- Holds the motor of a robot joint in its link, and carries the brake behind it. 600 a year.
- Datum: the link's seat, z = 0; the gear lies toward +z.
- Link: Ø89 bore, ten M4 on Ø102, and a Ø3.1 dowel hole on that circle.
- Front plate: lands at z = 4, and is centred by the same bore as the stator.
- Two more screws on Ø102 must hold the drive together before it is fitted.
- Stator: Ø85, from z = −24 to −1, to be bonded; its windings overhang 4 mm at each end.
- Rear bearing: Ø42, from z = −36 to −29, free to slide on a 1 mm wave spring.
- Brake: against z = −39, on three M3 studs at radius 37.5, and centred by its Ø38.96 spigot, which enters the rear wall by 1 mm; 2 N m.
- Motor lead: 5.5 mm, leaves at radius 34.
- The motor gives off heat, and its rotor must run true in the stator.

Stator and bearing must share one axis, so their bores step down from the open front: Ø85, then Ø42. One chucking on the lathe cuts both. I use 6061, which turns well and leads the motor's heat into the link.

The tube is Ø88.96 outside, which leaves a 2 mm wall round the stator. That is enough, as the stator is bonded in and the link's bore surrounds the front. A step to Ø81 stops the stator and leaves room for the windings.

The Ø110 flange is only 4 mm thick, because the gear's screws clamp it between plate and link. Two of its twelve holes are tapped M4 and keep the drive together on the bench.

The rear wall is 10 mm thick. The M3 holes for the brake's studs end about 2 mm short of the inside. The bearing seat is 8 mm deep, for 7 mm of bearing and the spring. A Ø7 hole lets the lead out with a sleeve round it.

CAD program (build123d, mm):

```python
"""Motor housing 25."""

import math
from dataclasses import dataclass
from build123d import *

FIT = 0.04
LEAD = 0.5
PIN_PRESS = 0.02
FLANGE, GEAR_FOOT, HAT, OUTPUT_THICK, REAR_WALL = 4, 8, 3, 8, 10
STACK_TOP = -1
WINDING = 4
FRONT_BEARING = 7
SPIGOT_GAP = 0.8
HUB_GAP = 1
HUB_SEAT = 7
HUB_SPARE = 1
TUBE_BEARING = 4
OUTPUT_RING = 5
READER_GAP = 0.5
HUB_NOSE = 2.5
SHIM = 0.5
READER = (6.2, 8, 2.5)
BRAKE_FOOT = 3
PILOT_HEIGHT = 3
SPIGOT = 1.5
DOWEL = 3
POST_ANGLES = (0, 120, 240)
GEAR_KEEPERS = (90, 270)
LEAD_ANGLE = 180
PITCH = {3: 0.5, 4: 0.7, 5: 0.8, 6: 1, 8: 1.25, 10: 1.5}
CLEAR = {3: 3.4, 4: 4.5, 6: 6.6, 8: 9}
TAP_DRILL = {3: 2.5, 4: 3.3, 5: 4.2, 6: 5, 8: 6.8, 10: 8.5}
DRILL_POINT = math.tan(math.radians(20))  # of a 140 degree drill, for each mm of radius


@dataclass(frozen=True)
class Plug:
    """A board's header with its plug mated."""
    name: str
    length: float
    width: float
    height: float


@dataclass(frozen=True)
class Board:
    """A round drive board, seen from its outer side, and the encoder rings that lie under it."""
    d: float
    hole: float
    post_r: float
    plugs: dict  # use: plug, radius, angle
    lead_d: float  # the motor's lead
    notch: float  # the angle at which that lead passes the edge
    output_ring: float
    motor_ring: float

    skirt_bore = property(lambda b: b.output_ring + 1)
    motor_ring_bore = property(lambda b: b.output_ring + 3)
    tracks = property(lambda b: (b.output_ring / 2 - 2.5, (b.motor_ring_bore + b.motor_ring) / 4))
    notch_r = property(lambda b: (b.d - b.lead_d) / 2)


@dataclass(frozen=True)
class Gear:
    """The mating sizes of a hollow hat type strain wave unit, SHG-2SH, whose wave generator is rigid."""
    ratio: int  # one more than the catalogue's, since the circular spline is the output
    d: float
    length: float
    screw: int
    circle: float
    count: int
    out_circle: float
    out_count: int
    hat: float  # bore of the flexspline's flange
    race: float  # crossed roller race
    race_width: float
    pitch: float
    spline: float
    mouth: float  # recess in the circular spline


@dataclass(frozen=True)
class Size(Gear):
    """One size of joint cartridge. z = 0 is the face that it is screwed to, and +z is the output side."""
    n: int
    recess: float  # for the gear, in a link
    bulkhead: float  # of the link that it drives
    flange: float
    keepers: tuple  # angles of the output screws that hold only the flange, where a cap's lugs hide them
    face_ring: float  # bore of the O-ring under the flexspline
    housing: float
    stator: float
    air_gap: float
    stack: float
    bearing: tuple  # number, bore, outside, width
    shaft_ring: tuple  # flat snap ring, Seeger SW: groove, thickness, width
    bore_ring: tuple  # Seeger SB
    seal: float
    shaft_bore: float
    hub_bore: float  # of the encoder hub; its seat lies under the brake disc's flats
    tube: tuple
    tube_bearing: tuple  # number, outside
    brake: float
    lead_r: float  # where the motor's lead leaves
    bus_d: float  # the lead that goes on through the tube
    board: Board

    journal = property(lambda s: s.bearing[1])
    shaft_end = property(lambda s: s.journal - 1)
    tail = property(lambda s: s.journal - 0.5)
    shaft_flat = property(lambda s: s.journal / 2 - 1.1)
    lip = property(lambda s: FRONT_BEARING + s.bearing[3])
    ring_top = property(lambda s: GEAR_FOOT + HAT + s.race_width)
    gear_top = property(lambda s: GEAR_FOOT + s.length)
    cam_top = property(lambda s: s.gear_top - SPIGOT - SPIGOT_GAP)
    cam_foot = property(lambda s: s.cam_top - s.length // 3)
    out = property(lambda s: s.gear_top + OUTPUT_THICK)
    keeper_sink = property(lambda s: s.screw + 0.5)
    pilot = property(lambda s: s.tube[0] + 12)
    stack_foot = property(lambda s: STACK_TOP - s.stack)
    floor = property(lambda s: s.stack_foot - WINDING - 1)
    back = property(lambda s: s.floor - REAR_WALL)
    shaft_tip = property(lambda s: s.cam_top - 2)
    rear_bearing = property(lambda s: s.floor - s.bearing[3])
    brake_end = property(lambda s: s.back - s.brake)
    hub_top = property(lambda s: s.brake_end - HUB_GAP)
    hub_nose = property(lambda s: s.hub_top + HUB_NOSE)
    tail_end = property(lambda s: s.hub_nose - HUB_SEAT)
    tube_bearing_z = property(lambda s: s.tail_end - HUB_SPARE - TUBE_BEARING)
    tube_end = property(lambda s: s.tube_bearing_z - OUTPUT_RING)
    ring_screw_z = property(lambda s: s.tube_bearing_z - OUTPUT_RING / 2)
    board_z = property(lambda s: s.tube_end - READER_GAP - READER[2])
    tube_top = property(lambda s: s.out + PILOT_HEIGHT - 1)
    pillar = property(lambda s: round(s.back - BRAKE_FOOT - SHIM - s.board_z))


POWER_8, POWER_10 = Plug("Power plug 8-way", 15.6, 7.4, 17.6), Plug("Power plug 10-way", 18.6, 7.4, 17.6)
SIGNAL_PLUG = Plug("Signal plug 6-way", 8, 5, 7)
LARGE_BOARD = Board(84, 18, 37.5, {"in": (POWER_8, 25, 38), "out": (POWER_8, 25, -38), "motor": (POWER_10, 34.5, LEAD_ANGLE),
                                   "signal in": (SIGNAL_PLUG, 36, -16), "signal out": (SIGNAL_PLUG, 36, -33)}, 5.5, 203, 34, 46)
SIZE_25 = Size(121, 110, 32, 4, 102, 12, 77, 16, 88, 80, 16, 64, 85, 68, n=25, recess=111, bulkhead=7, flange=88, keepers=(67.5, 112.5, 247.5, 292.5), face_ring=90,
               housing=89, stator=85, air_gap=54, stack=23, bearing=(6806, 30, 42, 7), shaft_ring=(29, 1.5, 2.3), bore_ring=(43.2, 1.5, 2.3), seal=40,
               shaft_bore=23, hub_bore=25, tube=(20, 17), tube_bearing=(6704, 27), brake=15, lead_r=34, bus_d=7, board=LARGE_BOARD)


@dataclass(frozen=True)
class Holes:
    """A pattern of holes that enter at height z and run down, or up if way is 1. kind: drill, tap, ream or flat."""
    name: str
    spots: list
    z: float
    d: float
    depth: float
    kind: str = "drill"
    blind: bool = False
    way: int = -1

    @property
    def drilled(self):
        """Diameter and depth of the drill that goes first."""
        if self.kind == "tap":
            return TAP_DRILL[self.d], self.depth + 2 * PITCH[self.d] * self.blind
        return (round(self.d - 0.2, 1), self.depth + 0.8 * self.blind) if self.kind == "ream" else (self.d, self.depth)


def polar(r, angle):
    return r * math.cos(math.radians(angle)), r * math.sin(math.radians(angle))


def chamfered(outline):
    """The corners of an outline; a third number at a corner is its chamfer."""
    points = []
    for before, corner, after in zip(outline[-1:] + outline[:-1], outline, outline[1:] + outline[:1]):
        for other in (before, after) if len(corner) == 3 else ():
            part = corner[2] / math.dist(other[:2], corner[:2])
            points.append(tuple(c + (o - c) * part for c, o in zip(corner[:2], other[:2])))
        points += [corner] * (len(corner) == 2)
    return points


def half_section(outline):
    """The face to revolve about Z, from corners (diameter, z)."""
    return Face(Wire.make_polygon([(d / 2, 0, z) for d, z in chamfered(outline)]))


def turned(outline, plane=Plane.XY):
    return plane * Solid.revolve(half_section(outline), 360, Axis.Z)


def drill(*patterns, plane=Plane.XY):
    """Cuts the patterns into the part that is being built."""
    for h in patterns:
        d, deep = h.drilled
        steps = [(0, -0.01), (h.d, -0.01), (h.d, h.depth)] + [(d, h.depth), (d, deep)] * (deep > h.depth) + [(0, deep + h.blind * d / 2 * DRILL_POINT)]
        tool = turned([(across, h.z + h.way * along) for across, along in steps])
        add([plane.location * Pos(x, y) * tool for x, y in h.spots], mode=Mode.SUBTRACT)


def gear_keepers(s):
    """Two of the gear's screws end in the motor housing, and hold the cartridge together."""
    return [polar(s.circle / 2, a) for a in GEAR_KEEPERS]


def gear_screws(s):
    return [polar(s.circle / 2, a) for a in range(0, 360, 360 // s.count) if a not in GEAR_KEEPERS]


def gear_dowel(s):
    return polar(s.circle / 2, 1.5 * 360 / s.count)


def posts(board):
    return [polar(board.post_r, a) for a in POST_ANGLES]


def motor_housing_outline(s):
    seat, tube = s.bearing[2], s.housing - FIT
    return [(seat - 3, s.back, 0.3), (tube, s.back, 1), (tube, 0), (s.d, 0, 0.3), (s.d, FLANGE, 0.3), (s.stator, FLANGE, LEAD), (s.stator, s.stack_foot),
            (s.stator - 4, s.stack_foot), (s.stator - 4, s.floor), (seat, s.floor, LEAD), (seat, s.rear_bearing - 1), (seat - 3, s.rear_bearing - 1)]


def motor_housing_holes(s):
    return [Holes("gear screws", gear_screws(s), 0, CLEAR[s.screw], FLANGE, way=1), Holes("keeper screws", gear_keepers(s), FLANGE, s.screw, FLANGE, "tap"),
            Holes("dowel", [gear_dowel(s)], FLANGE, DOWEL - PIN_PRESS, FLANGE, "ream"), Holes("pillars", posts(s.board), s.back, 3, 6.5, "tap", True, 1),
            Holes("motor lead", [polar(s.lead_r, LEAD_ANGLE)], s.back, s.board.lead_d + 1.5, REAR_WALL, way=1)]


s = SIZE_25

with BuildPart() as housing:
    revolve(half_section(motor_housing_outline(s)), Axis.Z)
    drill(*motor_housing_holes(s))

result = housing.part
```
